Between a vacuum robot's dust box and its lid, dusty air must not slip past the filter into the clean side. The box's rim measures 66 × 154 mm outside with 6 mm corners and is 2.9 mm wide; a dividing wall 1.6 mm thick at the top crosses it, its middle 14 mm from one short end, and separates dirty from clean air. The lid and the filter close 1 mm above the rim, by hand and several times a week, under a suction of up to 13 kPa. The yearly number is 30,000, and the part must stay on the box when the lid opens.

The lid shuts by hand, so the seal must give easily and still follow a moulded rim that is never quite flat. Closed-cell foam does both and doesn't let air through its body. It is cut from sheet on a steel-rule die and glued to the box's rim.

The sheet is 1.5 mm thick and fills a 1 mm gap, a squeeze of one third. That takes up the warp of rim and lid without asking for a strong latch. Suction helps as well, since it pulls the lid down.

The outline stays 0.1 mm inside the box's, so nothing stands out past the rim. The frame is 3 mm wide and covers the rim. A bar of the same 3 mm covers the dividing wall; without it dusty air would pass straight from one chamber to the other. Inside corners have a 3 mm radius, where a sharp one would start a tear.

CAD program (CadQuery, mm):

```python
"""Box gasket.

x and y are measured from the robot's upright axis, z up from the box's rim. The short end near the dividing wall is at y = 58.
"""

import cadquery as cq

BOX_X = (27, 93)
BOX_Y = (-96, 58)
BOX_WALL = 2
BOX_DIVIDER_Y = 44

GASKET_T = 1.5
BOX_INSIDE = 0.1 - 1 - BOX_WALL  # from the outline, at the rim


def prism(x0, x1, y0, y1, r):
    return (
        cq.Workplane("XY")
        .center((x0 + x1) / 2, (y0 + y1) / 2)
        .rect(x1 - x0, y1 - y0)
        .extrude(GASKET_T)
        .edges("|Z")
        .fillet(r)
    )


def box_outline(grow=0):
    return prism(BOX_X[0] - grow, BOX_X[1] + grow, BOX_Y[0] - grow, BOX_Y[1] + grow, 6 + grow)


(front, rear), (left, right), inset = BOX_X, BOX_Y, 0.2 - BOX_INSIDE
result = box_outline(-0.1)
for span in ((left + inset, BOX_DIVIDER_Y - 1.5), (BOX_DIVIDER_Y + 1.5, right - inset)):
    result = result.cut(prism(front + inset, rear - inset, *span, 3))
```
